A glass door weighing about 140 N hangs on two hinge blocks screwed to a steel wall only 1.52 mm thick. Design the backing for the far side of that wall, one at each block, 300 a year.

Depths are from the cabinet's front. Each block is 12.7 mm high and held by two M5 screws on a level line, 9 and 21 mm deep. The screws come through the backing and the wall into the block. The hinge pin stands 17 mm out from the wall. The door stands on the lower block, which bears its whole weight; the upper one only holds it upright.

Behind the wall, a front sheet fills the first 1.5 mm of depth and insulation begins at 44 mm. At the upper hinge a roof lip lies 6.6 mm above the screw line, with free wall below. At the lower hinge there is free wall above. One part should serve both places. A careless pull on the door can add 100 N at each hinge.

The thin wall would dish round two screws only 12 mm apart, so the backing has to spread their pull over a larger patch. I make it a flat plate of 3.04 mm 304, twice the wall's thickness, laser-cut and welded to the wall.

It is 40 mm wide. Set against the front sheet, it ends 41.5 mm deep and leaves 2.5 mm to the insulation.

The height is 80 mm, but the screw holes can't be in the middle, because the roof lip leaves only 6.6 mm above them at the upper hinge. I put them 6.35 mm from one end, level with the edge of the hinge block, and let the rest run down the free wall. Turned over, the same plate runs upward from the lower hinge.

The two holes are 5.5 mm, clear for M5, since the threads are in the hinge block.

The model, in FreeCAD:

```python
"""Block plate, drawn as it stands at the lower hinge, with z = 0 on the screw line."""

import FreeCAD as App
import Part
from FreeCAD import Vector

SHEET = 1.52
PLATE = 3.04
INCH = 25.4
CLEAR_M5 = 5.5
DOOR_Y = 15
BLOCK = (29, INCH, INCH / 2)
BLOCK_SCREWS = 12
BLOCK_PLATE = (40, 80)  # backs the wall at each hinge block

plate = Part.makeBox(PLATE, *BLOCK_PLATE, Vector(-PLATE / 2, SHEET, -BLOCK[2] / 2))
holes = [
    Part.makeCylinder(
        CLEAR_M5 / 2,
        2 * PLATE,
        Vector(-PLATE, DOOR_Y + s * BLOCK_SCREWS / 2, 0),
        Vector(1, 0, 0),
    )
    for s in (-1, 1)
]

result = plate.cut(holes)
Part.show(result)
```
